- Closes the hole over a handle's fixing screw, keeps grinding dust out, and must come out again if the screw needs tightening.
- Datum: z along the screw, 0 on the steel sleeve that the screw's head sits on. The sleeve is 13 mm across there.
- Hole in the nylon handle end: 13.5 mm across at z 0, widening by 0.75 degrees a side.
- Screw head: 10 mm across, 6 mm high.
- The handle's outer face cuts the hole at 45 degrees and crosses the axis at z 20. The cap should lie flush with it.
- No load but a thumb's push, which must not sink it.
- Six on each cart: 12,000 a year.

A hard plug would need a close bore, and the bore here is drafted and widens outward. I mould the cap in TPE, 0.4 mm oversize and with the same taper, so it grips along its length. A ring 0.25 mm high, about 3 mm from the inner end, adds grip.

The skirt goes down past the screw's head to the sleeve. It lands there just as the slanted top comes flush, so a thumb cannot push it deeper. Pressed in, it clears the 10 mm head by about 0.4 mm all round. The skirt is about 1.3 mm thick at its foot and the roof 1.5, soft enough to pry out.

The hollow widens toward the open end and the outside toward the slanted face. The mould parts on that face, and both halves draw without a slide. A 0.4 mm chamfer starts the cap in its hole.

The part in FreeCAD (millimetres):

```python
"""Screw cap. Plug that goes over the screw's head, seats on the sleeve and lies flush with the slanted face.
z = 0 is at the foot of the handle end (the elbow), so the sleeve's top, the brief's datum, is at z = 23."""

from math import radians, tan

import FreeCAD as App
import Part
from FreeCAD import Vector

STAND_OFF = 43
ELBOW_FOOT = 28
ELBOW_SHOULDER = 29
DRAFT = 0.75
SLEEVE_L = 23
SLEEVE_HEAD_H = 1.5
ELBOW_SEAT = SLEEVE_L - SLEEVE_HEAD_H + 0.1  # floor of the hole, under the sleeve's head, which presses 0.1 into it
CAP_D, CAP_WALL, CAP_GRIP = 13.5, 1.5, 0.4  # a soft plug, oversize in its bore
RING, RING_DEPTH = 0.25, 3  # grip ring: height, distance from the inner end
SLANT = App.Placement(
    Vector(0, -ELBOW_FOOT / 2, ELBOW_SHOULDER), App.Rotation(Vector(1, 0, 0), 45)
)  # an elbow's slanted face


def core_pin(d, z, length):
    """A drafted bore along z that is d across at height z, and widens from there."""
    return Part.makeCone(
        d / 2,
        d / 2 + abs(length) * tan(radians(DRAFT)),
        abs(length),
        Vector(0, 0, z),
        Vector(0, 0, 1 if length > 0 else -1),
    )


def below_slant(depth):
    """A block that fills the space from depth under the slanted face downwards."""
    size = 100
    block = Part.makeBox(size, size, size, Vector(-size / 2, -size / 2, -size - depth))
    block.Placement = SLANT
    return block


ring = SLEEVE_HEAD_H + RING_DEPTH
room = core_pin(CAP_D - 2 * CAP_WALL, STAND_OFF + CAP_D, -STAND_OFF).common(below_slant(CAP_WALL))
grip_ring = Part.makeTorus(
    (CAP_D + CAP_GRIP) / 2 + ring * tan(radians(DRAFT)),
    RING,
    Vector(0, 0, ELBOW_SEAT + ring),
    Vector(0, 0, 1),
)
foot_d = CAP_D + CAP_GRIP + 2 * (SLEEVE_L - ELBOW_SEAT) * tan(radians(DRAFT))
cap = core_pin(foot_d, SLEEVE_L, STAND_OFF)
foot_edges = [e for e in cap.Edges if e.BoundBox.ZMax < SLEEVE_L + 0.1]
cap = cap.makeChamfer(0.4, foot_edges)
cap = cap.fuse(grip_ring).common(below_slant(0)).cut(room)

result = cap
Part.show(result)
```
